Blade for a three-blade, 305 mm propeller that turns anticlockwise seen from above and lifts a cargo aircraft.
- It swings on a vertical pivot 25 mm from the rotor axis; the tip runs at 152.5 mm.
- A bronze bush, 6 mm outside and 5 long, is pressed in at the pivot.
- Nylon washers, 9 mm across, run on both sides of the root, 5.2 mm apart.
- Full speed is 9,000 rpm, where the three blades lift 27 N. The propeller should advance about 150 mm a turn.
- It must survive knocks, sun and dust.
- Blades of a set are matched by weight.
- 1,800 a year.

Pull and lift both load the root. A blade of about 7.5 g, with its centre of mass some 76 mm from the axis, pulls 0.0075 × 942² × 0.076, roughly 500 N. The eye is 12 mm wide and 5.2 thick, and beside the 5.95 bush hole that gives 16 MPa. Lift, 9 N some 85 mm out, adds 28 in bending. A heel adds 1 mm on the inboard side, where the pivot bears.

Glass-filled nylon takes this and tolerates knocks. Moulding gives the twisted shape and an even weight from blade to blade.

From 70 mm radius outward the blade angle follows an advance of about 150 mm a turn: 19.3° there, 9° at the tip. The width in plan is 24 mm near the root and 15 at the tip, and the thickness, measured upright, falls from 3.5 to 1.5 mm. The tail starts to close from 0.9 mm upright. Where the blade is steepest, at 22°, that leaves 0.9 × cos 22° = 0.83 mm square to the blade. A tail of 0.8 upright would leave 0.74 there, 0.06 less than the 0.8 that is as thin as I will ask the melt to fill.

The model, in FreeCAD:

```python
"""Blade CCW."""

import math
import FreeCAD as App
import Part
from FreeCAD import Vector

PROP_R = 152.5
PIVOT_R = 25
EYE_D, EYE_T, EYE_HEEL = 12, 5.2, 1  # the heel deepens the side that the pivot loads
BUSH_D = 6
BUSH_PRESS = 0.05
# The last figure of each row is the tail's upright thickness: 0.9 leaves 0.83 square to the blade at 22 degrees
BLADE_ROWS = [(5.2, -5.2, 0, 4.4, 4.2), (5.8, -5.6, 3, 4.3, 3.7), (7.1, -8.6, 13, 4.1, 1.9), (8.3, -14.4, 20, 3.8, 0.9), (8.8, -15.5, 22, 3.5, 0.9), (8.8, -15.3, 21, 3.2, 0.9),
              (8.8, -14.9, 19.3, 3, 0.9), (8.8, -14.5, 17.6, 2.9, 0.9), (8.7, -14, 16, 2.7, 0.9), (8.6, -13.4, 14.8, 2.6, 0.9), (8.5, -12.8, 13.7, 2.4, 0.9),
              (8.4, -12.1, 12.7, 2.3, 0.9), (8.2, -11.4, 11.9, 2.1, 0.9), (8, -10.6, 11.2, 2, 0.9), (7.8, -9.8, 10.6, 1.8, 0.9), (7.6, -9, 10, 1.7, 0.9),
              (7.4, -8.3, 9.5, 1.6, 0.9), (7.2, -7.6, 9, 1.5, 0.9)]
AEROFOIL, BACK_SHARE = [(0, 0, 0), (0, 1.1, 0.85), (0.25, 1, 1.6), (0.6, 1, 0.8), (1, 1, 0)], 0.78
TIP_BEVEL = 4


def bezier(*poles):
    """A Bezier edge with the given poles."""
    curve = Part.BezierCurve()
    curve.setPoles(list(poles))
    return curve.toShape()


def aerofoil(span, lead, trail, angle, thick, land):
    """A cambered section with a round nose and a thin, rounded tail, span away from the blade's pivot."""
    slope = math.tan(math.radians(angle))

    def point(along, up):
        y = lead + (trail + land / 2 - lead) * along
        return Vector(span, y, y * slope + up)

    tail = Vector(span, trail - land / 2, (trail - land / 2) * slope)
    back, face = ([point(along, side * (blunt * land / 2 + share * swell * (thick - land))) for along, blunt, swell in AEROFOIL]
                  for side, share in ((1, BACK_SHARE), (-1, 1 - BACK_SHARE)))
    return Part.Face(Part.Wire([bezier(*back), bezier(back[-1], tail, face[-1]), bezier(*face[::-1])]))


tip, lead = PROP_R - PIVOT_R, BLADE_ROWS[-1][0]
sections = [aerofoil(tip * k / (len(BLADE_ROWS) - 1), *row) for k, row in enumerate(BLADE_ROWS)]
blade = Part.makeLoft([section.OuterWire for section in sections], True, False, False, 8)

r, z = EYE_D / 2, -EYE_T / 2
eye = Part.Wire([
    Part.Arc(Vector(0, -r, z), Vector(r, 0, z), Vector(0, r, z)).toShape(),
    Part.LineSegment(Vector(0, r, z), Vector(-EYE_HEEL, r, z)).toShape(),
    Part.Arc(Vector(-EYE_HEEL, r, z), Vector(-EYE_HEEL - r, 0, z), Vector(-EYE_HEEL, -r, z)).toShape(),
    Part.LineSegment(Vector(-EYE_HEEL, -r, z), Vector(0, -r, z)).toShape(),
])
blade = blade.fuse(Part.Face(eye).extrude(Vector(0, 0, EYE_T)))

corners = [(tip + 1, lead - TIP_BEVEL - 1), (tip + 1, lead + 2), (tip - TIP_BEVEL - 2, lead + 2)]
bevel = Part.makePolygon([Vector(x, y, -EYE_T) for x, y in corners + corners[:1]])
blade = blade.cut(Part.Face(bevel).extrude(Vector(0, 0, 2 * EYE_T)))
blade = blade.cut(Part.makeCylinder((BUSH_D - BUSH_PRESS) / 2, 2 * EYE_T, Vector(0, 0, -EYE_T)))

result = blade
Part.show(result)
```
